Eight cable bundles, up to 9 mm thick, leave an orchard rover's battery room through two grommets in a 4 mm steel bulkhead and must be held just behind it, side by side, so that jolts don't pull at their plugs. Measured from the bulkhead's centre line and from the ground, the grommets sit at 26 mm to either side and 288 high, with rims 38 across; a window in the bulkhead ends at 256 high, and the tub's side walls stand at 80 mm to either side. Another wall stands 140 mm behind the bulkhead, and a plate 106 mm long must still pass down between it and this piece; the place is dry, and 20 are needed a year.

The bundles need a firm edge to be tied to, right under the grommets. A flat strip of 2 mm S235 does it, laser cut and welded to the steel bulkhead. It goes on the 13 mm of solid plate between the window and the grommets' rims, with its top 1 mm below the rims. The weld runs along its underside, as a 2 mm bead on top would reach 1 mm under the rims and lift them.

It is 76 mm wide and 25 deep. The plate that passes behind it allows 34.

Seven 5 mm holes stand 10 mm apart. A tie goes through two neighbouring holes, which gives six places, and round each end of the strip through the last hole, which gives two more: eight for eight bundles. The holes lie 6 mm from the free edge, leaving 3.5 mm of steel for a tie to pull on.

The rear corners are rounded to 3 mm and all edges are tumbled before coating, as the cables lie across them and shake.

The model, in CadQuery:

```python
"""Tie ledge. Welded behind the rear bulkhead under its grommets; the eight bundles are tied on it.
y = 0 is the bulkhead's rear face, z = 0 the strip's underside, 266 above the ground."""

import cadquery as cq

SHEET_T = 2
TIE_LEDGE = (76, 25)
TIE_HOLE_D = 5
TIE_EDGE = 6

w, d = TIE_LEDGE
result = (
    cq.Workplane("XY")
    .box(w, d, SHEET_T, centered=(True, False, False))
    .edges("|Z and >Y")
    .fillet(3)
    .faces(">Z")
    .workplane(origin=(0, 0, 0))
    .pushPoints([(x, d - TIE_EDGE) for x in range(-30, 31, 10)])
    .hole(TIE_HOLE_D)
)
```
